- Covers the top of an artificial foot's toe, so that bare metal doesn't scuff or scratch what it touches.
- Seat: the upper face of a metal foot plate, from the ball, 110 mm ahead of the ankle, to the tip at 191 mm.
- That face curves upward on a 387 mm radius and is up to 75 mm wide.
- It carries no weight; only rubbing and light knocks.
- Dry floors, room temperature.
- 10 needed a year.

Nothing loads this piece, so it should be thin and light. Rubber sheet 1 mm thick is enough against scuffs, and it is soft enough to follow the plate's 387 mm curve without being formed.

It is knife-cut flat and glued down. Its outline follows the plate's, 1 mm inside it all round, so that a small error in placing it doesn't leave an edge hanging over to catch and peel. It starts in a straight line across the ball, where the plate begins to curve, and covers the 80 mm ahead of it.

The part in CadQuery (millimetres):

```python
"""Toe cap, as it lies on the plate. The origin is on the floor, straight below the ankle; the toes point to -Y, and Z is up."""

from math import asin, atan2, cos, degrees, dist, radians, sin
import cadquery as cq


def polar(r, angle, about=(0, 0)):
    return about[0] + r * cos(radians(angle)), about[1] + r * sin(radians(angle))


PLATE = [(-4, 49, 19), (6, 10, 45), (-158, -45, -120), (-3, -135, 49), (-22, -163, 28), (-3, -181, 10), (-60, -122, 83),
         (104, -55, -85), (-20, 15, 42)]
SOLE_T = 8
TOE_T = 5
TOE_CAP_T = 1
BALL_Y = -110
TOE_SPRING_R = 400


def loop(circles, grow=0):
    """The outline of a band that runs anticlockwise round circles (x, y, r), grown all round."""
    circles = [(x, y, r + grow) for x, y, r in circles]
    normals = [degrees(atan2(b[1] - a[1], b[0] - a[0]) + asin((a[2] - b[2]) / dist(a[:2], b[:2]))) - 90
               for a, b in zip(circles, circles[1:] + circles[:1])]
    outline = cq.Workplane("XY").moveTo(*polar(circles[-1][2], normals[-1], circles[-1]))
    for k, (x, y, r) in enumerate(circles):
        arrives, leaves = normals[k - 1], normals[k]
        sweep = (leaves - arrives) % 360 if r > 0 else -((arrives - leaves) % 360)
        outline = (
            outline.lineTo(*polar(r, arrives, (x, y)))
            .threePointArc(polar(r, arrives + sweep / 2, (x, y)), polar(r, arrives + sweep, (x, y)))
        )
    return outline.close()


def toe_band(low, high):
    """In the side view, a layer of the foot between two heights, curving up from the ball to the toe."""
    (low_ball, low_mid, low_toe), (high_ball, high_mid, high_toe) = [
        [polar(TOE_SPRING_R - z, a, (BALL_Y, TOE_SPRING_R)) for a in (270, 262, 254)] for z in (low, high)
    ]
    return (
        cq.Workplane("YZ")
        .moveTo(*low_ball)
        .threePointArc(low_mid, low_toe)
        .lineTo(*high_toe)
        .threePointArc(high_mid, high_ball)
        .close()
    )


result = (
    toe_band(SOLE_T + TOE_T, SOLE_T + TOE_T + TOE_CAP_T)
    .extrude(70, both=True)
    .intersect(loop(PLATE, -1).extrude(40))
)
```
